On each side of a prosthetic finger's knuckle a brass ring carries 7.4 V and up to 0.9 A to the motor, and this part holds the ring on the aluminium finger without letting it touch metal. The ring is 7 mm across with a 4.3 mm hole and 0.5 mm thick, and its outer face must stand 0.9 mm from the finger's side; a 3 mm steel spindle on the same centre sticks 0.7 mm out of that side. A sprung contact presses on the ring with about 0.5 N while the finger turns, sweat may get in, and 1,600 are wanted a year.

The ring could short in two places: against the finger behind it and against the spindle in its hole. A flat washer would guard only the first, so this is a washer with a hub.

The washer is 7 mm across, like the ring, and 0.4 mm thick, which is what 0.9 mm leaves behind a 0.5 mm ring. The hub is 4.25 mm across and rises another 0.5 mm, flush with the ring's outer face. It centres the ring with 0.05 mm for adhesive. Its 3.05 mm bore slips over the spindle and leaves a 0.6 mm wall between the two metals. The spindle's end stays 0.2 mm below the contact's track.

Phenolic laminate insulates, stays stiff at 0.4 mm and bonds well. All the surfaces are round about one axis, so the part is simply turned, with no tool to pay for.

The part in FreeCAD (millimetres):

```python
"""Insulator."""

import FreeCAD as App
import Part
from FreeCAD import Vector

WHEEL_BORE = 3.05
RING_D, RING_BORE, RING_T, INSULATOR_T, GLUE = 7, 4.3, 0.5, 0.4, 0.05
INSULATOR_OUTLINE = [((RING_BORE - GLUE) / 2, INSULATOR_T + RING_T), ((RING_BORE - GLUE) / 2, INSULATOR_T), (RING_D / 2, INSULATOR_T), (RING_D / 2, 0)]
profile = [(WHEEL_BORE / 2, 0), *INSULATOR_OUTLINE[::-1], (WHEEL_BORE / 2, INSULATOR_T + RING_T)]

points = [Vector(x, 0, z) for x, z in profile]
face = Part.Face(Part.makePolygon(points + points[:1]))
piece = face.revolve(Vector(0, 0, 0), Vector(0, 0, 1), 360)

result = piece
Part.show(result)
```
